When a soft silicone valve in a pool cleaner shuts, 0.2 bar of suction tries to pull its inlet flange off its seat with 35 N, about three times a second. This part holds the flange down by passing that force to a fixed collar.

Measure from the flange's face. The collar's underside is 78 mm away, and it has ports between radius 18.1 and 20.5 mm that must stay open. The barrel around it has radius 23.55 mm at the flange and 25.1 mm at the collar. The valve runs through the middle. It swells to radius 17.8 mm and needs free water all round to flex. The part goes on over the valve's outlet end.

It sits in chlorinated water, in the dark, and must slide out with the valve for service. We need 60,000 a year.

The force is small and purely axial, so a thin moulded tube is enough. PP stands the chlorine.

It is 78 mm long with a 1.8 mm wall. At the flange end 35 N over about 250 mm² gives 0.14 MPa, far below what PP carries. The outside follows the barrel's taper with 0.2 mm of clearance a side. That centres it, lets it slide out, and gives the mould just over a degree of draft.

The wall alone would press a narrow ring into soft silicone. An inward foot, 2 mm thick, spreads the load over some 530 mm², or 0.07 MPa. The foot's eye has radius 18.3 mm, which passes over the valve's 17.8 mm swelling with 0.5 mm to spare.

The collar end stays fully open. Its inner radius of 23.1 mm is well outside the ports, so the water around the valve connects freely with them.

The model, in CadQuery:

```python
"""Valve sleeve. It stands between the collar and the diaphragm's flange, and keeps the suction from drawing the flange off its seat."""

import cadquery as cq

PLAY = 0.2
VALVE_SEAT = 112
VALVE_SEAT_R = 23.5
COLLAR_SEAT, COLLAR_SEAT_R, COLLAR_LEDGE = 193, 26.1, 1
DIAPHRAGM_FLANGE_T = 3
CAGE_WALL, CAGE_FOOT_T, CAGE_EYE_R = 1.8, 2, 18.3  # valve sleeve
CAGE_START = VALVE_SEAT + DIAPHRAGM_FLANGE_T
CAGE_L, CAGE_TOP_R = COLLAR_SEAT - CAGE_START, COLLAR_SEAT_R - COLLAR_LEDGE - PLAY


def section(points):
    """A sketch through the corners given; a third number rounds that corner."""
    corners = [p[:2] for p in points]
    sketch = cq.Sketch().polygon(corners + corners[:1])
    for p in points:
        if len(p) > 2:
            corner = cq.selectors.NearestToPointSelector((p[0], p[1], 0))
            sketch = sketch.vertices(corner).fillet(p[2]).reset()
    return sketch


foot_r = VALVE_SEAT_R - PLAY + 0.05
profile = section([
    (CAGE_EYE_R + 0.5, 0),
    (foot_r, 0, 0.5),
    (CAGE_TOP_R, CAGE_L),
    (CAGE_TOP_R - CAGE_WALL, CAGE_L),
    (foot_r - CAGE_WALL, CAGE_FOOT_T, 0.8),
    (CAGE_EYE_R, CAGE_FOOT_T),
    (CAGE_EYE_R, 0.5),
])
sleeve = cq.Workplane("XZ").placeSketch(profile).revolve(360, (0, 0, 0), (0, 1, 0))

result = sleeve
```
